At the output end of a small robot joint, this piece holds the main bearing in the housing and keeps grease in and dirt out.

- Datum: the housing's front edge, Ø70 outside, with a Ø64 H6 bore.
- A roller bearing, Ø64 × 9, starts 3 mm inside. Clamp its outer ring back against its seat; its inner ring, up to Ø44.5, turns.
- The outer ring has eight Ø3.6 holes on a 57 mm circle, with M3 threads behind them.
- An output neck, Ø40, turns through the middle. Hold a lip seal 40 × 47 × 4 for it.
- A plastic ring, Ø65.9 inside, turns with the output and reaches to 3.05 mm before the datum. Give it a seat to run on.
- Screw heads on the output pass 5.5 mm before the datum.
- Tilting load 54 N m at peak; IP54.
- 2,400 a year.

All the clamping force must reach the bearing, so the ring's shoulder stays 0.2 mm clear of the housing's edge and its Ø63.96 spigot bears on the outer ring. The spigot's end is relieved by 0.6 mm inside Ø51, clear of the turning inner ring.

Eight M3 × 20 screws pass ring and bearing into the housing. At 54 N m the worst takes 4 × 54 / (8 × 0.057) = 474 N. Their heads are sunk 3.2 mm, so nothing stands before the ring's face, which lies 4 mm before the datum and 1.5 mm from the passing heads.

An O-ring groove in the spigot seals the housing's bore. The eight screw holes lie inside that O-ring and would lead past it, so sealant under the screw heads must close them. A Ø47 bore takes the lip seal. Outside, a rebate of Ø65.78, 1 mm deep, carries the plastic ring with about 0.1 mm of play.

Every face is round, so the piece is turned from 6061 tube, drilled, and anodised against wear and sweat.

CAD program (build123d, mm):

```python
"""Front ring 14. The housing's front edge, the brief's datum, lies at z = -44.5; z runs into the housing."""

import math
from dataclasses import dataclass
from functools import cache
from build123d import *

RATIO, EFFICIENCY = 100, 0.7
CLEARANCE = {2: 2.4, 2.5: 2.9, 3: 3.4, 4: 4.5, 5: 5.5, 6: 6.6, 8: 9, 10: 11}
PILOTED_CLEARANCE = {**CLEARANCE, 3: 3.6, 4: 4.8}  # in rings that a register centres
COUNTERBORE = {2.5: 5, 3: 6, 4: 8, 5: 9.5, 6: 11}
WASHER = {3: (6, 0.5), 4: (8, 0.8), 5: (9, 1), 6: (11, 1.6)}  # captive under the hexagon heads, bridges the keyhole's slot: across, thick
SLIP = 0.04  # off a spigot's diameter
LEAD_IN = 0.4
LIP = 1  # a keyhole flange stands so far out of its port
LIP_GAP = 0.2


@dataclass(frozen=True)
class Coupling:
    """A port's recess and the keyhole flange in it. Origin on the port's face, z out of the port, x to the locating screw."""
    d: float
    spigot: float
    depth: float
    pcd: float
    places: int  # round the circle; the two on the x axis have no screw
    screw: tuple
    eye: float  # lets the screw's head through
    neck: float  # behind the flange, clear of the spanner's jaws
    gap: float  # from the port's face to the far side of the spanner gap
    band: float  # thickness of band and sliding ring
    rib: float

    @property
    def angles(self):
        return [360 * k / self.places for k in range(self.places) if 2 * k % self.places]

    @property
    def engaged(self):
        return self.screw[1] - self.depth - LIP - WASHER[self.screw[0]][1]

    @property
    def lip(self):  # radius of the flange's rim, on which the sliding ring sits
        return self.d / 2 - 2 * self.band


COUPLING_70 = Coupling(d=70, spigot=65, depth=6, pcd=56, places=12, screw=(3, 12), eye=6.8, neck=40, gap=5, band=1, rib=3)
RING_REBATE = 1  # beyond the spanner gap, for the sliding ring's collar
RING_PLAY, RING_DRAFT = 0.05, 0.6
HUB_LIFT = 0.3  # of the brake hub's flange over the bearing plate
WAVE_WASHER = (0.7, 0.35)  # before the front bearing: working height, strip
WINDING_GAP = 1.2  # under the bearing plate
PLATE_LIP = 1.2  # before the rear bearing
RETAINER_ROOM = 1.6
REGISTER = (0.2, 5, 0.012)  # of the bearing plate: under the housing's cavity by, long, tight by; it goes into the warm housing
READ_GAP = 0.5
OUTPUT_RING = 3
STEADY_FLANGE = 0.8  # of the wire tube's bearing
BEARING_BOSS = 1  # the output bearing's seat for the flexspline
TUBE_HUB = (1.5, 10, 0.03)  # of the wire tube's flange: wall, long, tight on the tube by
TUBE_NOSE = 3.5  # the wire tube stands so far out of the coupling's face
SEAL_CONE, TUBE_LAND = 25, 0.5  # the tube's rear end spreads its seal's lip: angle, wall left at the tip
SLANT = 13  # of the rear rim
SWELL = 0.7  # of the barrel behind the crease
RIM_LIP = (0.5, 3)  # round the rear rim: proud of the barrel by, wide


@dataclass(frozen=True)
class Core:
    """Shaft ends, brake, encoders and board, which two sizes of joint share. Heights count from the bearing plate. Sizes"""
    name: str
    tube: tuple  # across, wall
    tube_flange: tuple  # across, screw circle, screws
    tube_screw: tuple
    bore: float
    steady: tuple  # the tube's flanged bearing: number, outside, wide, flange, width of its bridge
    tube_seal: tuple  # outside, wide
    tail: float  # both ends of the motor shaft
    flat: float  # from the axis to the flats that drive wave generator and brake
    bearing: tuple  # number, bore, outside, wide, inner ring's outside
    washer: tuple  # the front bearing's wave washer: waves, free height
    retainer: tuple  # across, screw circle, screws
    seal: tuple  # outside, wide
    circlip: tuple  # DIN 471: thick, groove, lug, back
    collar: float  # of the shaft beyond a circlip
    star: tuple  # tip radius, root radius, thick, radius of the flanks
    clutch: tuple  # across its two friction faces, across the hub's sleeve, thickness of the hub's flange and of the washer
    spring: tuple  # nested wave spring, right over the friction faces: outside, bore, strip, waves, working height
    headroom: float  # of the solenoid block over the star
    pin: tuple  # radius at which it stands, across, stroke, across its armature
    solenoid: tuple  # across, long, its pocket
    pull: tuple  # N: of its spring with the pin dropped and drawn in; of the warm coil on the dropped pin, at 44 V
    block: tuple  # outer end, wide, high, length of the pin's guide
    block_screw: tuple
    dowel: tuple  # two spring pins take the brake's blow from block to plate: across, long, from the block's middle
    screw: tuple  # of read head, bridge and heat sink
    ears: float  # under that screw's head
    ring: tuple  # encoder rings: across; from the spring's seat on the motor ring to the circlip's; its pilot in the spring
    standoff: tuple  # thread, long, stud, radius
    standoffs: tuple
    board: float
    grommet: tuple  # hole, flange
    pads: tuple  # for the motor's leads in the board: radius, pitch, hole
    wire_notch: float  # wide
    lead_notch: float  # wide
    plate_screws: tuple  # unevenly spaced, so that the plate goes on one way only
    posts: tuple
    brake_at: float
    head_at: float
    leads_at: float

    @property
    def star_seat(self):
        return HUB_LIFT + self.clutch[2]

    @property
    def star_top(self):
        return self.star_seat + self.star[2]

    @property
    def spring_seat(self):
        return self.star_top + self.clutch[3]

    @property
    def ring_seat(self):
        return self.spring_seat + self.spring[4]

    @property
    def clip_seat(self):
        return self.ring_seat + self.ring[1]

    @property
    def shaft_end(self):
        return round(self.clip_seat + self.circlip[0] + self.collar, 1)

    @property
    def tongue(self):  # the read head's, and the bridge beside it
        return self.shaft_end + READ_GAP

    @property
    def tongue_top(self):
        return self.tongue + self.steady[2]

    @property
    def bridge_top(self):
        return self.tongue_top - STEADY_FLANGE

    @property
    def output_ring(self):
        return self.tongue_top + READ_GAP

    @property
    def nose(self):  # of the shaft, before the wave generator
        return self.circlip[0] + 0.1 + self.collar + LEAD_IN

    @property
    def tube_hub(self):
        return self.tube[0] + 2 * TUBE_HUB[0]

    @property
    def tube_tip(self):  # beyond the output encoder's ring, in whose chamfer the cone begins
        return round((self.tube[1] - TUBE_LAND) / slope(SEAL_CONE) - 0.3, 1)

    @property
    def star_room(self):
        return round(self.star_top + self.headroom, 1)

    @property
    def foot(self):
        return self.star[0] + 1

    @property
    def block_holes(self):
        return [((self.foot + self.block[0]) / 2, side * (self.block[1] / 2 - 3.5)) for side in (1, -1)]

    @property
    def dowel_holes(self):
        return [((self.foot + self.block[0]) / 2, side * self.dowel[2]) for side in (1, -1)]

    @property
    def head_holes(self):
        return [((self.foot + self.block[0]) / 2, side * 6.5) for side in (1, -1)]

    @property
    def bridge_holes(self):
        return [((self.foot + self.block[0]) / 2, side * (self.steady[4] / 2 - 3.5)) for side in (1, -1)]


SMALL = Core("small", tube=(8, 1.25), tube_flange=(24, 17.5, 6), tube_screw=(2, 6), bore=9, steady=("MF128", 12, 3.5, 13.6, 16), tube_seal=(22, 4),
             tail=12, flat=5.5, collar=0.9, bearing=(6802, 15, 24, 5, 17.9), washer=(3, 1.6), retainer=(37, 30, 3), seal=(21, 3), circlip=(1, 11.5, 3.3, 1.8),
             star=(21, 13.5, 1.2, 13), clutch=(25, 20.5, 1, 0.76), spring=(25, 21, 0.3, 3, 1.6), headroom=0.5, pin=(20, 3, 1.8, 5),
             solenoid=(10, 8, 10.1), pull=(0.3, 0.45, 0.7), block=(29, 24, 11.5, 3), block_screw=(2.5, 16), dowel=(2, 8, 4.5),
             screw=(2.5, 12), ears=8.5, ring=(25, 0.6, 1),
             standoff=(2.5, 17, 4, 27.3), standoffs=(30, 150, 270), board=62, grommet=(10, 14), pads=(26, 4.6, 1.1), wire_notch=16, lead_notch=11,
             plate_screws=(45, 135, 211, 285), posts=(60, 180, 300), brake_at=105, head_at=211, leads_at=248)


@dataclass(frozen=True)
class Gear:
    """Strain wave cup set, 70% efficient."""
    d: float
    wide: float
    pcd: float
    screws: int
    screw: tuple
    cup: float  # from the flexspline's boss to the circular spline's back
    pitch_d: float
    boss: tuple  # across, bore, screw circle, screws, thick
    boss_screw: tuple
    series: str
    limits: tuple  # N m: nominal, on average, for starts and stops, for a moment
    grams: tuple


@dataclass(frozen=True)
class Motor:
    """Frameless 48 V motor."""
    d: float
    stack: float
    winding: float  # beyond each end of the stack
    gap_d: float
    bore: float
    rim: float
    slots: int
    torque: float
    amps: float
    rpm: float
    grams: tuple


@dataclass(frozen=True)
class Joint:
    """A module. Origin where the port's axis crosses the joint's; z to the cap, x to the port."""
    size: int
    coupling: Coupling  # of its port
    output: Coupling
    core: Core
    gear: Gear
    motor: Motor
    port: float  # to the port's face
    out: float  # to the face of the port that the output goes into
    nose: float  # to the housing's front edge
    rim: float
    top: float
    cavity: float
    blend: float
    ring: tuple  # front ring: wide, spigot, O-ring's cord
    bearing: tuple  # crossed rollers: outside, wide, screw circle, screws, kN
    rollers: tuple  # pitch circle, across
    ring_screw: tuple
    seal: tuple  # of the output: shaft, outside, wide
    hub: tuple  # output flange: screw circle, screws, pilot
    hub_screw: tuple
    web: float
    overlap: float  # of the bearing plate's skirt over the stator
    plate_pcd: float
    plate_screw: tuple
    post: tuple  # thread, long, stud, radius
    cap_wall: float
    torque: tuple  # rated and peak: the drive's current limits, within the gear's limits on average and for starts and stops
    bundle: float  # across the four wires in the tube
    spring: tuple  # of the brake: turns, free height, N at its working height
    # Slip torque of the star between dry bronze (friction 0.2), measured on each module. With the spring 20% weak and a friction of 0.15
    # it still holds the rated load at full reach; with the spring 15% strong and a friction of 0.3 the gear still bears the stop.
    brake: float

    @property
    def rated_amps(self):
        return round(self.motor.amps * self.torque[0] / (RATIO * EFFICIENCY * self.motor.torque), 1)

    @property
    def r(self):
        return self.coupling.d / 2

    @property
    def rim_r(self):
        return self.r + SWELL + RIM_LIP[0]

    @property
    def ring_face(self):
        return -self.nose - self.ring[0]

    @property
    def bearing_face(self):
        return -self.nose + self.ring[1]

    @property
    def bearing_seat(self):
        return self.bearing_face + self.bearing[1]

    @property
    def web_front(self):
        return self.bearing_seat + BEARING_BOSS + self.gear.cup

    @property
    def web_back(self):
        return self.web_front + self.web

    @property
    def stator_seat(self):
        return self.web_back + 1 + self.motor.winding

    @property
    def stator_end(self):
        return self.stator_seat + self.motor.stack

    @property
    def plate_seat(self):
        return self.stator_end - self.overlap

    @property
    def register(self):
        return self.cavity - REGISTER[0]

    @property
    def plate_under(self):
        return self.stator_end + self.motor.winding + WINDING_GAP

    @property
    def front_bearing(self):  # floats on its wave washer
        return self.web_back - self.core.bearing[3] + WAVE_WASHER[0]

    @property
    def rear_bearing(self):  # is clamped, and takes the wave generator's thrust both ways
        return self.plate_under + PLATE_LIP

    @property
    def retainer_seat(self):
        return self.rear_bearing + self.core.bearing[3]

    @property
    def plate_top(self):
        return self.retainer_seat + RETAINER_ROOM

    @property
    def plate_sunk(self):  # the small plates' screws lie under the brake and the read head
        return self.plate_screw[0] + 0.2 if self.core is SMALL else 0

    @property
    def plate_engaged(self):
        return self.plate_screw[1] - (self.plate_top - self.plate_sunk - self.plate_seat)

    @property
    def ring_sunk(self):
        return self.ring_screw[0] + 0.2

    @property
    def ring_engaged(self):
        return self.ring_screw[1] - (self.bearing_seat - self.ring_face - self.ring_sunk)

    @property
    def flange_face(self):
        return -self.out - self.output.depth

    @property
    def hub_engaged(self):
        return 1.5 * self.hub_screw[0]

    @property
    def hub_sunk(self):
        return self.bearing_face - self.flange_face - self.hub_screw[1] + self.hub_engaged

    @property
    def boss_sunk(self):  # of the flexspline's screws in the output bearing
        return self.bearing[1] + BEARING_BOSS + self.gear.boss[4] - self.gear.boss_screw[1]

    @property
    def winding_r(self):
        return (self.motor.d / 2 - self.motor.rim + self.motor.gap_d / 2 + 1.3) / 2

    @property
    def board_z(self):
        return self.plate_top + self.core.standoff[1]

    @property
    def post_top(self):
        return self.plate_top + self.post[1]

    @property
    def tube_length(self):
        return self.plate_top + self.core.output_ring + OUTPUT_RING + self.core.tube_tip - self.flange_face + TUBE_NOSE

    @property
    def channel(self):  # floor of the wire channel in the port
        return self.motor.d / 2 + 3

    @property
    def port_plane(self):
        return Plane((self.port, 0, 0), x_dir=(0, 0, 1), z_dir=(1, 0, 0))

    def rim_plane(self, rise=0.0):
        return Plane(Pos(0, 0, self.rim + rise) * Rot(0, -SLANT, 0))


JOINT_14 = Joint(
    14, COUPLING_70, COUPLING_70, SMALL,
    Gear(d=50, wide=6, pcd=44, screws=6, screw=(3, 12), cup=24.5, pitch_d=35.6, boss=(23, 11, 17, 6, 4.5), boss_screw=(4, 8),
         series="high-torque", limits=(10, 14, 36, 70), grams=(45, 18, 27)),
    Motor(d=50, stack=8, winding=4, gap_d=35, bore=26, rim=1.6, slots=18, torque=0.25, amps=3.4, rpm=5000, grams=(40, 43, 33)),
    port=49, out=53.5, nose=44.5, rim=30, top=60, cavity=65, blend=5, ring=(4, 3, 1), bearing=(64, 9, 57, 8, 5.8), rollers=(44.5, 4), ring_screw=(3, 20),
    seal=(40, 47, 4), hub=(33, 8, 25), hub_screw=(3, 16), web=8.5, overlap=1, plate_pcd=57, plate_screw=(3, 16), post=(3, 25, 6, 28.5), cap_wall=2,
    torque=(14, 36), bundle=3, spring=(2, 3.4, 80), brake=0.37)
DOWN = (Align.CENTER, Align.CENTER, Align.MAX)


class Round(float):
    """A corner's radius in a section, where a plain number is a chamfer."""


def slope(degrees):
    return math.tan(math.radians(degrees))


def evenly(count, start=0.0):
    return [start + 360 * k / count for k in range(count)]


def on_circle(r, angles, z, under=False):
    """Places on a face that looks up, or down."""
    return [Rot(0, 0, a) * Pos(r, 0, z) * Rot(180 * under, 0, 0) for a in angles]


def section(*corners):
    """Half section of a round piece, from corners (r, z), (r, z, chamfer) or (r, z, Round(radius))."""
    points, rounds = [], []
    for k, (r, z, *edge) in enumerate(corners):
        here = Vector(r, z)
        if edge and not isinstance(edge[0], Round):
            points += [here + (Vector(*corners[n % len(corners)][:2]) - here).normalized() * edge[0] for n in (k - 1, k + 1)]
        else:
            points.append(here)
            rounds += [(here, radius) for radius in edge]
    with BuildSketch(Plane.XZ) as half:
        with BuildLine():
            Polyline(*points, close=True)
        make_face()
        for corner, radius in rounds:
            fillet(half.vertices().sort_by_distance(corner)[0], radius)
    return half.sketch


def drilled(at, d, depth):
    with Locations(*at):
        Cylinder(d / 2, depth, align=DOWN, mode=Mode.SUBTRACT)


def sliding_ring_width(c, reach=None):
    return (reach or c.gap) + RING_REBATE - RING_PLAY - LIP_GAP


def rebate_corners(c, reach=None, z=0.0):
    """The seat of the sliding ring's collar in a section, from the far side of the spanner gap outward."""
    seat, floor = round(c.lip - sliding_ring_width(c, reach) * slope(RING_DRAFT) - RING_PLAY, 2), z + (reach or c.gap) + RING_REBATE
    return [(seat, z + c.gap), (seat, floor), (c.d / 2, floor, 0.2)]


def ring_angles(j):
    return evenly(j.bearing[3], 180 / j.bearing[3])


def ring_groove(j):
    """The O-ring's groove in the front ring's spigot: floor radius, start, width."""
    return j.bearing[0] / 2 - 0.8 * j.ring[2], -j.nose + 0.4, {1: 1.3, 1.5: 2}[j.ring[2]]


def front_ring_section(j):
    spigot, (floor, start, wide) = (j.bearing[0] - SLIP) / 2, ring_groove(j)
    lip, seal, relief = j.seal[0] / 2 + 0.8, j.seal[1] / 2, j.gear.d / 2 + 0.5
    edge = rebate_corners(j.output, z=-j.out) if j.output is j.coupling else [(j.r, j.ring_face, 0.3)]
    return section((lip, j.ring_face), *edge, (j.r, -j.nose - LIP_GAP), (spigot, -j.nose - LIP_GAP), (spigot, start), (floor, start),
                   (floor, start + wide), (spigot, start + wide), (spigot, j.bearing_face, LEAD_IN), (relief, j.bearing_face), (relief, j.bearing_face - 0.6),
                   (seal, j.bearing_face - 0.6, LEAD_IN), (seal, j.ring_face + 1), (lip, j.ring_face + 1))


@cache
def make_front_ring(j):
    screws = on_circle(j.bearing[2] / 2, ring_angles(j), j.ring_face, under=True)
    with BuildPart() as ring:
        revolve(front_ring_section(j), Axis.Z)
        drilled(screws, PILOTED_CLEARANCE[j.ring_screw[0]], j.bearing_face - j.ring_face)
        drilled(screws, COUNTERBORE[j.ring_screw[0]], j.ring_sunk)
    return ring.part


result = make_front_ring(JOINT_14)
```
